- Carries a robot's head on the output of its nodding servo.
- Datum: head centre; x toward the servo's output, y backward, z up in the head. At rest the head leans 20° forward.
- Servo output: its axis runs along x through y −11, z −103.5. Its face is at x 28, 36 mm across, with four M3 threads on a 26 mm circle, at 45° to the true vertical at rest.
- Camera frame: four pillars with M3 studs stand on a plane at y −13, at x ±14, z ±22, and point forward.
- The camera's cable comes through at x 0, z 0, in a push-in bush for a 16 mm hole.
- Fixed sleeve: its round opening, 51.6 mm in radius, lies level 36 mm above the axis. The bracket passes through it and nods ±30°.
- Load: 150 N sideways on the head, up to 195 mm above the axis.
- Needed: 30 a year.

Two faces at right angles, one on the servo and one for the pillars, ask for a single bent sheet. I cut it by laser from 5052-H32, which takes the bend, and drill it afterwards so that the holes don't depend on the bend.

The sleeve's opening sets the arm's width. With the arm 26 mm wide where it passes, its edge reaches a radius of 50 mm at full nod, 1.6 mm inside the opening.

That narrow place, which begins 40 mm above the axis, sets the thickness. The push gives 150 × (195 − 40) = 23 N m. At 6 mm the section has 26 × 6² / 6 = 156 mm³, so the stress is 149 MPa; the alloy typically yields near 190, but ASTM B209 guarantees only 160. With 5 mm it would be 215.

That is why the taper from the servo's end runs so far up. If it stopped 22 mm above the axis, the narrow place would bear 150 × (195 − 22) / 156 = 166 MPa, 6 over the guaranteed yield, and a full push could leave the arm slightly bent. The long taper takes nothing from the gap, because the edge comes nearest to the sleeve above it.

The servo's end is 40 mm wide, 2 mm more on each side than the servo's face. The two upper screw holes, 9 mm above the axis, leave 33 mm of that, which bears 140 MPa. At the face's own 36 mm it would be 159, with nothing to spare.

The bend has an inside radius of 9 mm, 1.5 times the sheet. The pillars' studs go into threads through the full 6 mm, so no nuts are needed behind.

CAD program (CadQuery, mm):

```python
"""Head bracket."""

import math
import cadquery as cq

CABLE_WAY = 16
NECK_Z = 705  # height of the nodding axis in the robot's frame, in which HEAD_AT gives the head centre
SERVO = dict(length=47, horn=4, horn_bolt_r=13)
SHEET, SHEET_BEND, YOKE_X = 6, 9, -23  # thickness of the sheet; inside radius of its bend; x of the nodding servo's back
HEAD_AT, HEAD_NOD = (0, -25, 806), 20
CAMERA_BACK = -66
CAMERA_PLATE = 3
HEAD_PILLARS, HEAD_PILLAR, BRACKET_HALF = [(x, z) for x in (-14, 14) for z in (-22, 22)], 50, 30
HEAD_FRAME = cq.Location(HEAD_AT, (1, 0, 0), HEAD_NOD)
HORN_X = YOKE_X + SERVO["length"] + SERVO["horn"]
BRACKET_Y = CAMERA_BACK + CAMERA_PLATE + HEAD_PILLAR
CLEAR = {2: 2.4, 3: 3.4, 4: 4.5, 5: 5.5, 6: 6.6, 8: 9}


def polar(r, degrees):
    return r * math.cos(math.radians(degrees)), r * math.sin(math.radians(degrees))


def around(count):
    """Evenly spaced angles, straddling the x axis."""
    return [180 / count + 360 * k / count for k in range(count)]


def eased(points):
    """An outline in which each corner that has a third number is chamfered by it."""
    out = []
    for k, (a, b, *chamfer_size) in enumerate(points):
        for other in (points[k - 1], points[(k + 1) % len(points)]) if chamfer_size else ():
            share = chamfer_size[0] / math.dist((a, b), other[:2])
            out.append((a + (other[0] - a) * share, b + (other[1] - b) * share))
        if not chamfer_size:
            out.append((a, b))
    return out


def bent_corner(centre, length):
    """A quarter bend along z; its inside's centre is given, its outside faces +x and -y."""
    inner, outer = SHEET_BEND, SHEET_BEND + SHEET
    return (
        cq.Workplane("XY", origin=centre)
        .moveTo(0, -inner)
        .lineTo(0, -outer)
        .threePointArc(polar(outer, -45), (outer, 0))
        .lineTo(inner, 0)
        .threePointArc(polar(inner, -45), (0, -inner))
        .close()
        .extrude(length)
    )


def in_head(y, z):
    """A place beside the neck's centre, with z upright, as (y, z) of the head's own frame."""
    p = (HEAD_FRAME.inverse * cq.Location((0, y, NECK_Z + z))).toTuple()[0]
    return p[1], p[2]


def head_bracket_legs():
    """The arm on the tilt servo (y, z) and the flange for the pillars (x, z), each from the bend outward."""
    y, x, high = BRACKET_Y + SHEET + SHEET_BEND, HORN_X - SHEET_BEND, BRACKET_HALF
    # The taper runs up to 40 over the axis, since a push on the head bends the arm more the lower it is narrow
    arm = [(y, high), (y + 22, high, 6), (y + 34, -high), in_head(13, 44), in_head(13, 40), (*in_head(20, 12), 2), (*in_head(20, -18), 6), (*in_head(-20, -18), 6), (*in_head(-20, 12), 2),
           in_head(-13, 40), in_head(-13, 44), (y + 4, -high - 6), (y + 4, -high), (y, -high)]
    return arm, [(x, high), (-22, high, 4), (-22, -high, 4), (x, -high)]


arm, flange = head_bracket_legs()
arm_plane = cq.Plane.named("YZ", origin=(HORN_X, 0, 0))
flange_plane = cq.Plane.named("XZ", origin=(0, BRACKET_Y + SHEET, 0))

corner = bent_corner((HORN_X - SHEET_BEND, BRACKET_Y + SHEET + SHEET_BEND, -BRACKET_HALF), 2 * BRACKET_HALF)

bracket = (
    cq.Workplane(arm_plane).polyline(eased(arm)).close().extrude(SHEET)
    .union(corner)
    .union(cq.Workplane(flange_plane).polyline(eased(flange)).close().extrude(SHEET))
)

# Drilled after bending
horn_bolts = [in_head(*polar(SERVO["horn_bolt_r"], a)) for a in around(4)]
result = (
    bracket
    .cut(cq.Workplane(arm_plane).pushPoints(horn_bolts).circle(CLEAR[3] / 2).extrude(SHEET))
    .cut(cq.Workplane(flange_plane).pushPoints(HEAD_PILLARS).circle(3 / 2).extrude(SHEET))
    .cut(cq.Workplane(flange_plane).circle(CABLE_WAY / 2).extrude(SHEET))
)
```
